- The stand holds a navigation laser scanner upside down over a robot's bumper plate. One per robot, 20 a year.
- Datum: the scanner's axis is x = 0, y = 0, with +x facing outward; the bumper plate's top is z = 0.
- Scanner: 60 square, filling z 8 to 95. It looks out between z 18 and 47 and needs 270 degrees free, centred on +x.
- It hangs from a plate on two hexagon pillars, 40 long, at x -60, y ±22. The plate's underside is at z 95, and the pillars have M4 studs pointing down.
- M4 screws come up through the bumper plate at (-60, -22), (-60, -6) and (-42, -20).
- Scanner and plate weigh 0.42 kg. Indoor use, with knocks from furniture; the wheels can push the robot against it with 126 N.

The pillars need a seat at z 55, behind the scanner and out of its view. One strip of 3.04 mm 5052, 62 wide and folded twice into a C, gives foot, web and seat without a weld.

The web stands 72 mm behind the axis. There it hides atan(31/72) = 23 degrees on each side of straight back, inside the 45 that the scanner does not use. The top flange begins at z 52, above the beam.

The foot runs forward under the scanner, 5 mm below its cap, and its front corners are rounded to 25 mm. Holes of 5.4 mm take pressed-in M4 nuts: three in the foot and two in the seat, so no loose nuts are needed in the narrow space.

The weight does not set the sheet: 4.1 N at 74 mm gives about 3 MPa in the web. Knocks do: 126 N at the scanner's top, 94 mm above the foot, gives 126 x 94 / (62 x 3.04² / 6) = 124 MPa, under the 160 at which 5052-H32 may yield. Sheet of 2.28 mm would see 220 and bend. A knock of more than about 160 N there bends this stand too. The part is tumbled and powder coated black, with the nut holes masked.

CAD program (OpenSCAD, mm):

```openscad
// Scanner stand.

$fn = 192;

CLINCH_4_HOLE = 5.4;
BUMPER_T = 3.04;
BUMPER_R = 4;
STAND_H = 55;
STAND_W = 62;
STAND_BACK = -74;
STAND_FRONT = 30;
STAND_LIP = 24;
STAND_CORNER_R = 25;
STAND_FEET = [[-60, -22], [-60, -6], [-42, -20]];
SCANNER_POSTS = [[-60, -22], [-60, 22]];

t = BUMPER_T;
eps = 0.01;

// The space between the bends, grown by radius.
module bend_outline(radius) {
    x = STAND_BACK + t / 2 + BUMPER_R;
    z = t + BUMPER_R;
    offset(r = radius)
        translate([x, z])
            square([STAND_FRONT - x, STAND_H - 2 * z]);
}

// The section of the bent sheet, with inside radius BUMPER_R.
module folded() {
    difference() {
        bend_outline(BUMPER_R + t);
        bend_outline(BUMPER_R);
        // the top lip is shorter than the base
        translate([STAND_BACK + STAND_LIP, STAND_H / 2])
            square([STAND_FRONT - STAND_BACK, STAND_H]);
    }
}

// The stand from above, with its front corners rounded.
module plan() {
    hull() {
        translate([STAND_BACK - t, -STAND_W / 2])
            square([t, STAND_W]);
        for (side = [-1, 1])
            translate([STAND_FRONT - STAND_CORNER_R, side * (STAND_W / 2 - STAND_CORNER_R)])
                circle(r = STAND_CORNER_R);
    }
}

// Holes through a sheet whose underside is at z.
module drill(points, d, z) {
    for (p = points)
        translate([p[0], p[1], z - eps])
            cylinder(d = d, h = t + 2 * eps);
}

difference() {
    intersection() {
        rotate([90, 0, 0])
            linear_extrude(height = STAND_W + 2, center = true)
                folded();
        translate([0, 0, -1])
            linear_extrude(height = STAND_H + 2)
                plan();
    }
    drill(STAND_FEET, CLINCH_4_HOLE, 0);
    drill(SCANNER_POSTS, CLINCH_4_HOLE, STAND_H - t);
}
```
